Design the upper, fixed-length half of a workbench's telescopic front left leg; 5,000 a year. All stations are measured down from its 8 mm pivot bolt, which runs front to back. It turns in a 51 mm gap with 0.5 mm of play on each side, and its head must clear a cradle of 18.5 mm radius. Folded, the next leg's axis lies only 30 mm away. A 10 mm brace stud enters from the front at 166.6 mm and is held by an M5 screw from behind. A tool panel is riveted to the face toward the table's end at 210 mm, with a 5 mm rivet. An inner leg of 40 × 20 mm slides inside; its 8 mm spring button locks through that same face at six stations, 40 mm apart, from 238 mm. A 30 × 20 mm aluminium crossbar joins the rear side at 560 mm, and a collar clips on at 614 mm. Loads: 1,500 N downward, and 82 Nm lengthways at the stud.

Standard 50 × 25 × 2 mm tube in 6063-T6 fits the gap, takes the inner leg, and leaves 5 mm between folded legs. It welds to the crossbar and is anodised afterwards.

The tube is thin lengthways, where the moment is largest: 82 Nm on a section modulus of 2,370 mm³ is 35 MPa. A button carrying 1,500 N presses on the wall with 1,500 / (8 × 2) = 94 MPa, below the yield of about 170.

The tube is sawn to 636 mm, 12 mm of it above the pivot so that the head clears the cradle. All holes are drilled from one datum. The pivot hole is 8.1 mm, close on the bolt to limit shake. The stud has a 10.1 mm hole in front and a 5.5 mm hole behind, so it seats on the rear wall. The six button holes are 8.5 mm, and the lowest lies about 100 mm above the crossbar, away from metal softened by the weld.

The part in FreeCAD (millimetres):

```python
"""Front left leg."""

import FreeCAD as App
import Part
from FreeCAD import Vector
from math import cos, radians, sin, sqrt

MID_Z, PIVOT_X, PIVOT_STEP = 737, 437.5, 15  # the left pivots lie above the middle and the right ones below, so the legs stack
M5_HOLE = 5.5
PIVOT_HOLE = 8.1
CLOSE_HOLE = 10.1
SPLAY = 4
OUTER = (25, 50)
WELDED_WALL = 2
TUBE_FILLET = 0.5
LEG_HEAD = 12
LEG_END = 624
EAR_AT = {-1: 210, 1: 204}  # the panel's rivets, left and right
BUTTON_BELOW_EAR = 28
BUTTON_D = 8
STEP = 40
STEPS = 5
BUTTON_HOLE = BUTTON_D + 0.5
BARB_AT = 10
BARB_HOLE = 8
EAR_HOLE = 5.2
BRACE_X = 230
NOTCH_X = 258
NOTCH_Y = 1


def pivot_z(end):
    """Height of the leg pivots at the left (-1) or right (1) end."""
    return MID_Z - end * PIVOT_STEP


BRACE_Z = pivot_z(1)


def stud_at(end):
    """Station at which the brace's notch meets the middle of the open leg."""
    dx, dz, a = PIVOT_X - BRACE_X, pivot_z(end) - BRACE_Z, radians(SPLAY)
    return dz * cos(a) - dx * sin(a) + sqrt(NOTCH_X**2 + NOTCH_Y**2 - (dx * cos(a) + dz * sin(a)) ** 2)


def drill(part, holes):
    """Cuts holes (mouth, direction, diameter, depth) in the part."""
    for at, along, d, depth in holes:
        part = part.cut(Part.makeCylinder(d / 2, depth, Vector(*at), Vector(*along)))
    return part


ONE_WALL = 5


def outer_leg_holes(end, side):
    """The latch stud passes the outer wall and is screwed to the inner one, so front (-1) and back (1) legs are handed."""
    x, y, out = OUTER[0] / 2, OUTER[1] / 2, -end * side
    return [((0, -y, 0), (0, 1, 0), PIVOT_HOLE, 2 * y + 3),
            ((0, out * y, -stud_at(end)), (0, -out, 0), CLOSE_HOLE, ONE_WALL + 1), ((0, -out * y, -stud_at(end)), (0, out, 0), M5_HOLE, ONE_WALL),
            ((-x, 0, -EAR_AT[end]), (1, 0, 0), EAR_HOLE, 2 * x + 3), ((-x, 0, BARB_AT - LEG_END), (1, 0, 0), BARB_HOLE, 2 * x + 3),
            *[((-x, 0, -EAR_AT[end] - BUTTON_BELOW_EAR - k * STEP), (1, 0, 0), BUTTON_HOLE, ONE_WALL) for k in range(STEPS + 1)]]


size = OUTER
wall = WELDED_WALL
top = LEG_HEAD
bottom = -LEG_END
holes = outer_leg_holes(-1, -1)


def rounded_bar(x, y, radius):
    """Upright bar from bottom to top, centred on the Z axis, with rounded long edges."""
    bar = Part.makeBox(x, y, top - bottom, Vector(-x / 2, -y / 2, bottom))
    upright = [e for e in bar.Edges if abs(e.tangentAt(e.FirstParameter).z) > 0.9]
    return bar.makeFillet(radius, upright)


bore = rounded_bar(size[0] - 2 * wall, size[1] - 2 * wall, TUBE_FILLET)
tube = rounded_bar(size[0], size[1], wall + TUBE_FILLET).cut(bore)

result = drill(tube, holes)
Part.show(result)
```
